This cover keeps knocks and dust off a research drone's electronics, while their status lamps stay visible and radio signals pass. From the hub axis and the arms' centre plane, it encloses hub plates of 90.2 mm radius between heights −6.5 and 6.5 mm, motor leads up to 20 mm high at radius 88 mm and 34 mm at 66 mm, and a board stack 54 mm square up to 67 mm, with a 25 mm square antenna on top that reaches 72 mm. Six 10 mm square arms, 60° apart, pass out through it at height 0, each with a strip 7 mm wide above it up to 9 mm; three M3 screws at height 0, midway between arms and 120° apart, hold it. It must lift off for repairs and stay below 130 mm, and three are made a year.

Three a year suit vacuum forming over one simple tool. Clear polycarbonate shows the lamps, passes radio and stands knocks that would crack acrylic.

The shape steps in over what it covers: a skirt of 95 mm radius round the plates and leads, then a slope to a narrower crown at 84 mm, above the boards. The skirt has 4° of draft to leave the tool. The outside bends are 22 mm at the hip, 20 mm at the waist and 62 mm at the crown, which keeps the sheet from thinning at a corner. The wall is 0.9 mm.

The rim is trimmed at −7 mm, just below the plates. Six notches, 12 mm wide and open at the bottom, rise to 10 mm, so the dome lifts straight off over arms and strips. The three screw holes are 3.6 mm, which gives M3 screws some play.

The model, in FreeCAD:

```python
"""Dome."""

import math

import FreeCAD as App
import Part
from FreeCAD import Vector

ARMS = 6
ARM_STEP = 360 / ARMS
DOME_R, DOME_RIM, DOME_TOP, DOME_WALL, DOME_DRAFT = 95, -7, 84, 0.9, 4
DOME_HIP, DOME_HIP_BEND, DOME_WAIST_BEND, DOME_CROWN_BEND, DOME_CROWN_SLOPE, DOME_WAIST = 19, 22, 20, 62, 60, 48
DOME_SKIRT_EXTRA = 6  # trimmed off after forming
NOTCH_W, NOTCH_TOP, NOTCH_CORNER = 12, 10, 2
DOME_SCREWS, DOME_HOLE = (-30, 90, 210), 3.6
O, X, Z = Vector(0, 0, 0), Vector(1, 0, 0), Vector(0, 0, 1)


def tan(degrees):
    return math.tan(math.radians(degrees))


def arcs(points, radii):
    """Start, middle and end of the arc that rounds each inner corner of a line of straights."""
    found = []
    for before, corner, after, radius in zip(points, points[1:], points[2:], radii):
        back, on = (before - corner).normalize(), (after - corner).normalize()
        half = back.getAngle(on) / 2
        reach = radius / math.tan(half)
        found.append((corner + back * reach, corner + (back + on).normalize() * (radius / math.sin(half) - radius), corner + on * reach))
    return found


def dome_form(inset):
    """The solid inside the dome's skin, that far in from the outside, from well below the rim."""
    shoulder = DOME_CROWN_BEND * tan(DOME_CROWN_SLOPE / 2)
    low = DOME_RIM - DOME_SKIRT_EXTRA
    corners = [Vector(DOME_R + DOME_SKIRT_EXTRA * tan(DOME_DRAFT), low, 0),
               Vector(DOME_R - (DOME_HIP - DOME_RIM) * tan(DOME_DRAFT), DOME_HIP, 0),
               Vector(shoulder + (DOME_TOP - DOME_WAIST) / tan(DOME_CROWN_SLOPE), DOME_WAIST, 0),
               Vector(shoulder, DOME_TOP, 0), Vector(0, DOME_TOP, 0)]
    lefts = [Z.cross(b - a).normalize() for a, b in zip(corners, corners[1:])]
    shifts = [lefts[0], *[(a + b) * (1 / (1 + a.dot(b))) for a, b in zip(lefts, lefts[1:])], lefts[-1]]
    points = [c + s * inset for c, s in zip(corners, shifts)]
    hip, waist, crown = arcs(points, [DOME_HIP_BEND - inset, DOME_WAIST_BEND + inset, DOME_CROWN_BEND - inset])
    profile = Part.Wire([
        *Part.makePolygon([points[-1], Vector(0, points[0].y, 0), points[0], hip[0]]).Edges,
        Part.Arc(*hip).toShape(),
        Part.makeLine(hip[2], waist[0]),
        Part.Arc(*waist).toShape(),
        Part.makeLine(waist[2], crown[0]),
        Part.Arc(crown[0], crown[1], points[-1]).toShape(),
    ])
    face = Part.Face(profile)
    face.rotate(O, X, 90)  # stand the profile up in the XZ plane
    return face.revolve(O, Z, 360)


SKIRT = Vector(DOME_R + DOME_RIM * tan(DOME_DRAFT), 0, 0)  # on the dome's outside
SKIRT_OUT = Vector(math.cos(math.radians(DOME_DRAFT)), 0, math.sin(math.radians(DOME_DRAFT)))

outside, inside = dome_form(0), dome_form(DOME_WALL)
dome = outside.cut(inside)
size = 2 * (DOME_R + 5)
dome = dome.cut(Part.makeBox(size, size, 20, Vector(-size / 2, -size / 2, DOME_RIM - 20)))

height = 2 * (NOTCH_TOP - DOME_RIM)
notch = Part.makeBox(size, NOTCH_W, height, Vector(-size / 2, -NOTCH_W / 2, DOME_RIM - height / 2))
notch = notch.makeFillet(NOTCH_CORNER, [e for e in notch.Edges if e.BoundBox.XLength > size / 2])
for k in range(ARMS // 2):
    dome = dome.cut(notch.rotated(O, Z, ARM_STEP * k))

hole = Part.makeCylinder(DOME_HOLE / 2, 6, SKIRT - SKIRT_OUT * 3, SKIRT_OUT)
for a in DOME_SCREWS:
    dome = dome.cut(hole.rotated(O, Z, a))

result = dome
Part.show(result)
```
